Spliced fibres lie in a shallow plastic tray, and this part shields them. It has to open without tools and stay open while both hands are busy. Sizes in mm are from the tray's centre, heights from its rim; y points to the rear.
- Tray outline: an oval of 157 x 98 with 70 radius ends and 40 radius corners, joined by corner channels that reach x ±77, y ±47.
- Two slit forks at the rear, 2.4 thick, inner faces at x ±59.1. Their 2.7 bores lie at y 51.5, height 1.8, with 2.1 throats open to the top.
- A sprung tongue at the front, inner face at y -47.3, has a barb reaching 0.8 rearward, with its underside at 2.1. Its guard is 14.7 wide.
- A fixed edge of the box, at y 67.5, height 30.4, can serve as a rest.
- Moulds open in a straight line.
- 10,000 a year.

A flat ABS plate, 1.8 mm thick, follows the tray's outline and leaves 0.3 mm under the tongue's barb.

Two lugs, 3 mm wide, carry pins that point outwards into the forks. The pins are 2.5 mm across: they turn freely in the 2.7 mm bores, yet must spread the 2.1 mm throats by 0.4 mm to get in or out. At 4.4 mm long they pass right through the forks.

The hinge lies behind the tray and level with the plate's top face. So the cover can swing well past upright, to nearly 120 degrees, and lean on the box's edge, where its own weight keeps it.

A notch 15.5 mm wide clears the tongue's guard. Its edge stands 0.3 mm from the tongue, so the barb overlaps it by 0.5 mm.

The pins' axes and the lugs' mid-planes all lie in the plate's top face. The mould parts there and needs no side action.

The model, in FreeCAD:

```python
"""Tray cover."""

from math import asin, pi, radians, sqrt, tan
import FreeCAD as App
import Part
from FreeCAD import Vector

GAP = 0.3
TRAY_L, TRAY_W, TRAY_H = 157, 98, 11.2
END_R, CORNER_R = 70, 40  # stored fibre bends at 37.5 or more
DRAFT = 1
CHANNEL_L, CHANNEL_W, CHANNEL_Y = 154, 12.6, 40.7
COVER_T, NOTCH_W = 1.8, 15.5
HINGE_Y, HINGE_Z = 51.5, TRAY_H + COVER_T
LUG_X, LUG_W, LUG_L = 57.3, 3, 12
PIN_D, PIN_L = 2.5, 4.4
CATCH_T = 1.6
CATCH_Z = HINGE_Z + GAP
CATCH_LEAN = CATCH_Z * tan(radians(DRAFT / 2))
CATCH_Y = -TRAY_W / 2 + CATCH_LEAN + CATCH_T  # inner face, under the barb
SIDES = (-1, 1)


def arc(x, y, radius, start, end):
    """Arc about (x, y), counterclockwise between two angles in radians."""
    circle = Part.Circle(Vector(x, y, 0), Vector(0, 0, 1), radius)
    return Part.ArcOfCircle(circle, start, end).toShape()


def oval():
    """Outline of the tray's fibre race."""
    x, y = TRAY_L / 2, TRAY_W / 2
    end_x = x - END_R  # centre of the end arc
    corner_y = y - CORNER_R  # centre of the corner arc
    corner_x = end_x + sqrt((END_R - CORNER_R) ** 2 - corner_y**2)
    # where the corner arc meets the end arc
    meet = asin(corner_y / (END_R - CORNER_R))
    half = [
        Part.LineSegment(Vector(-corner_x, -y, 0), Vector(corner_x, -y, 0)).toShape(),
        arc(corner_x, -corner_y, CORNER_R, -pi / 2, -meet),
        arc(end_x, 0, END_R, -meet, meet),
        arc(corner_x, corner_y, CORNER_R, meet, pi / 2),
    ]
    other_half = [e.rotated(Vector(0, 0, 0), Vector(0, 0, 1), 180) for e in half]
    return Part.Wire(half + other_half)


channels = [
    Part.makeBox(
        CHANNEL_L,
        CHANNEL_W,
        COVER_T,
        Vector(-CHANNEL_L / 2, s * CHANNEL_Y - CHANNEL_W / 2, 0),
    )
    for s in SIDES
]
notch = Part.makeBox(
    NOTCH_W, NOTCH_W, COVER_T, Vector(-NOTCH_W / 2, CATCH_Y + GAP - NOTCH_W, 0)
)
cover = Part.Face(oval()).extrude(Vector(0, 0, COVER_T))
cover = cover.multiFuse(channels).removeSplitter().cut(notch)

for s in SIDES:  # hinge lugs, with their pins outward
    x = s * LUG_X - LUG_W / 2
    inner_y = HINGE_Y + 2 * COVER_T - LUG_L  # centre of the lug's inner end
    a, b = Vector(x, inner_y, 0), Vector(x, HINGE_Y, 0)
    c, d = Vector(x, HINGE_Y, 2 * COVER_T), Vector(x, inner_y, 2 * COVER_T)
    slot = Part.Wire(
        [
            Part.LineSegment(a, b).toShape(),
            Part.Arc(b, Vector(x, HINGE_Y + COVER_T, COVER_T), c).toShape(),
            Part.LineSegment(c, d).toShape(),
            Part.Arc(d, Vector(x, inner_y - COVER_T, COVER_T), a).toShape(),
        ]
    )
    lug = Part.Face(slot).extrude(Vector(LUG_W, 0, 0))
    pin = Part.makeCylinder(
        PIN_D / 2,
        PIN_L,
        Vector(s * (LUG_X + LUG_W / 2), HINGE_Y, COVER_T),
        Vector(s, 0, 0),
    )
    cover = cover.fuse(lug).fuse(pin)

result = cover.removeSplitter()
Part.show(result)
```
